- Upright on the welded base of a plastics extruder. It carries the front edge of the stool under the hot screen changer and lets the die pass through.
- Datum: y = 0 on the screw's axis, z from the floor, x = 0 on the changer's cold front face.
- Stands on two base rails, 80 wide, centred at y ±200, top at z 250.
- The stool plate, z 339 to 354, butts against its rear face at x 8.
- A 10 mm gusset stands against that face at y -235, from z 415 to 650.
- The changer is 320 wide, centred. It moves up to 3 mm forward when hot.
- A sheet guard, carried by the changer, moves with it. It reaches forward to x 1.75, from y 162 to 435 and z 373 to 648.
- Passing through, without touching: a 180 mm die adapter on the axis at z 510, and four 40 mm stays at y ±135, z 380 and 640.
- Load: about 3.5 kN on the stool, shared with two cheeks.
- 120 a year.

The head has to pass through this piece while the stool hangs on it, so it becomes a U: a low beam between the rails with an upright on each side. I cut it from 15 mm S235 plate, which welds straight to rails, stool and gusset.

The opening is 330 wide and starts at z 354, level with the stool's top. That leaves 10 mm beside the stays and 6 mm below them. Its lower corners have a 15 mm radius and still clear the stays. The top is open, so the changer can also be lifted out with the die on it.

Standing 8 mm in front of the cold changer, the plate keeps 5 mm when the changer has grown forward. The guard comes closer to one upright: 6.25 mm cold, and still 3 mm hot. The beam under the opening is 104 mm high, and its stress under the stool's load is only a few MPa. The uprights end at z 650 with the gusset.

The part in FreeCAD (millimetres):

```python
"""Head stand. Here x counts from the extruder's drive end: the changer's cold front face is at x = 1980."""

import FreeCAD as App
import Part
from FreeCAD import Vector

FRAME_Z = (110, 250)
BASE_HALF = 240
STAND_X = (1988, 2003)
STAND_TOP = 650
STOOL_Z = (339, 354)
CHANGER_HALF = 160

thickness = STAND_X[1] - STAND_X[0]
stand = Part.makeBox(thickness, 2 * BASE_HALF, STAND_TOP - FRAME_Z[1],
                     Vector(STAND_X[0], -BASE_HALF, FRAME_Z[1]))

# Opening, open at the top, with rounded lower corners
half = CHANGER_HALF + 5
opening = Part.makeBox(thickness, 2 * half, STAND_TOP + 50 - STOOL_Z[1],
                       Vector(STAND_X[0], -half, STOOL_Z[1]))
corners = [e for e in opening.Edges
           if abs(e.CenterOfMass.z - STOOL_Z[1]) < 0.01
           and abs(abs(e.CenterOfMass.y) - half) < 0.01]
opening = opening.makeFillet(15, corners)

result = stand.cut(opening)
Part.show(result)
```
